- A 51 g quadcopter lands on four of these, one under each motor.
- Datum: the floor, on the motor's axis.
- Above it is a flat plastic seat, 2.0 mm over the floor and about 15 mm across.
- From the seat a round collar, 11.6 mm in diameter, reaches down 1.4 mm. Its lower edge has a 0.3 mm chamfer. The motor's screw heads lie inside the collar and must stay reachable.
- The collar must not touch the floor when the craft stands.
- Load: 0.13 N each at rest, more in a hard landing.
- Pupils fit and replace it by hand.
- Halls and yards, sometimes damp.
- 12,000 a year.

A soft landing and fitting by hand both point to foam, and a flat ring can be cut from sheet with a steel-rule die.

The hole is 10.8 mm, so it stretches 0.8 mm, or 7%, over the 11.6 mm collar and holds itself there without glue. It also leaves the motor screws open to a driver. The ring is 2 mm thick and fills the height between seat and floor. The collar ends 0.6 mm above the floor, so the foam lands first. The outside is cut at 15 mm, the width of the seat. Over the collar it grows to about 15.7 mm, so the seat backs all but the outer 0.4 mm of the ring, which is enough for so light a craft.

CAD program (CadQuery, mm):

```python
"""Foot pad."""

import cadquery as cq

SEAT_BOTTOM = 2
FOOT_D = 15
FOOT_HOLE_D = 10.8

result = (
    cq.Workplane("XY")
    .circle(FOOT_D / 2)
    .circle(FOOT_HOLE_D / 2)
    .extrude(SEAT_BOTTOM)
)
```
